- Carries a hat shelf's welded grid from front to back and hands its load to the rim. Four a shelf, eight a rack, 24,000 a year.
- Datum: the shelf's centre.
- Rim: tubes in front and behind, inner faces at ±113.5 mm, each with a 3.8 mm hole for this part. The far side of each tube's bore is at ±131 mm.
- The rim's front half is pushed on last, along this part. Its joints start to grip 12 mm before they close, and by then this part must already be in the hole.
- Seven 3 mm steel wires cross underneath, at 0, ±37, ±74 and ±110.5 mm, and are resistance welded to it.
- Load: 14 N, spread along its length.
- Damp hats; the whole grid is coated after welding.

Resistance welding is easiest between equal wires of the same steel, so I start from 3 mm low-carbon wire. Bending confirms it: 14 N spread over 227 mm gives 397 N mm, which is 150 MPa in 3 mm wire. A 2.5 mm wire would see 259 MPa, above the 235 MPa of mild steel that the welds have softened. In the 3.8 mm hole, 0.8 mm is left for the powder coat and for scatter.

The length is 256 mm. Each end then lies 14.5 mm past the tube's inner face, so it enters the hole before the rim's joints begin to grip at 12 mm. It still stops 3 mm short of the far side of the bore, so it cannot hold the joint open. The wire is straightened and cut square, with no other work on it.

CAD program (OpenSCAD, mm):

```openscad
// Carrier wire, drawn along X about its own middle; in the shelf it runs from front to back, which the names here call Y.

$fn = 96;

TUBE_D = 19;
SHELF_W = 265;
BACK_Y = (SHELF_W - TUBE_D) / 2;
WIRE_D = 3;
CARRIER_L = 2 * BACK_Y + 10;  // both ends are in the rim's holes before its joints grip

rotate([0, 90, 0])
    cylinder(d = WIRE_D, h = CARRIER_L, center = true);
```
